The spring that opens a 12 kV circuit breaker pulls down on a U-bolt. This part is the fixed seat for that U-bolt inside the steel frame.

Take the point midway between the U-bolt's legs as datum.

- Legs: two, M8, upright, 24 mm apart from left to right. Nuts of 13 mm across flats sit on top and are drawn up with a spanner to tension the spring; lock nuts sit underneath.
- To the right, 29 mm away: the face of an upright frame partition.
- Behind, 21 mm away: the inner face of the frame's back wall.
- In front, beside the partition: a round housing, fitted after the frame is welded. Its axis runs left to right, 46 mm in front of the datum and 29 mm below the seats of the upper nuts. It is 79 mm across as far as 10 mm from the partition, and 44 mm across from there to 47 mm.
- The left is open, and so is the rest of the front.

With the breaker closed, the spring pulls with 15.3 N/mm × 55.5 mm = 850 N; open, with 15.3 × 23.5 = 360 N. It changes between the two over 20,000 operations. The place is indoors and dry. The yearly number is 2,000.

Two frame walls meet beside the spring, so I set a small shelf into their corner and weld it along both edges. It needs no gusset. It is laser-cut from 8 mm S235, 53 × 32 mm.

The side weld alone, 27 mm long, could carry the spring. Bending there would be 850 N × 29 mm / (27 × 8² / 6) = 86 MPa, against a yield of 235 MPa. The rear weld shares the load and brings this down, which suits a pull that rises and falls 20,000 times.

The two holes are 8.5 mm, so the M8 legs slide through as the nuts are turned. The nearer leg stands 17 mm from the partition, which leaves about 9 mm beside the nut's corners for a spanner. The shelf runs 11 mm forward of the legs, enough to seat the nuts fully. Its lower front edge then clears the round housing by only 1.3 mm, so the side weld must stop 5 mm short of the front and not run round the corner.

The nut seats are masked when the frame is powder-coated, because a layer of paint would creep under the load.

CAD program (build123d, mm):

```python
"""Opening anchor."""

from math import acos, sin, tan
from build123d import *

CUT = Mode.SUBTRACT
SIDES = (-1, 1)
FRAME_T, PARTITION_T = 4, 5
BACK_Y = 166
INNER_X = 50
INNER_FACE = INNER_X + PARTITION_T
OPENING_ANCHOR = (141, 399)
OPENING_SPRING_X = -84
HANGER_D = 8
HANGER_R = 12
HANGER_SHELF_T = 8


def outline(points):
    """A face through the corners (u, v), or (u, v, radius) where a corner is rounded."""
    marks = []
    for before, corner, after in zip(points[-1:] + points[:-1], points, points[1:] + points[:1]):
        here = Vector(corner[:2])
        if len(corner) < 3 or not corner[2]:
            marks.append([here])
            continue
        a, b = (Vector(before[:2]) - here).normalized(), (Vector(after[:2]) - here).normalized()
        half = acos(a.dot(b)) / 2
        run = corner[2] / tan(half)
        marks.append([here + a * run, here + (a + b).normalized() * corner[2] * (1 / sin(half) - 1), here + b * run])
    if sum(p[0] * q[1] - q[0] * p[1] for p, q in zip(points, points[1:] + points[:1])) < 0:
        marks = [m[::-1] for m in marks[::-1]]
    edges = []
    for mark, following in zip(marks, marks[1:] + marks[:1]):
        if len(mark) == 3:
            edges.append(Edge.make_three_point_arc(*mark))
        if (following[0] - mark[-1]).length > 1e-6:
            edges.append(Edge.make_line(mark[-1], following[0]))
    return Face(Wire(edges))


def shape(points, mode=Mode.ADD):
    add(outline(list(points)), mode=mode)


def corners(u0, u1, v0, v1, r=0):
    return [(u0, v0, r), (u1, v0, r), (u1, v1, r), (u0, v1, r)]


def discs(d, *centres, mode=Mode.ADD):
    with Locations(*centres):
        Circle(d / 2, mode=mode)


def holes(d, *centres):
    discs(d, *centres, mode=CUT)


left = -2 * HANGER_R
right = -INNER_FACE - OPENING_SPRING_X
rear = BACK_Y - FRAME_T - OPENING_ANCHOR[0]

with BuildPart() as p:
    with BuildSketch():
        shape(corners(left, right, -11, rear))
        holes(HANGER_D + 0.5, *[(s * HANGER_R, 0) for s in SIDES])
    extrude(amount=HANGER_SHELF_T / 2, both=True)

result = p.part
```
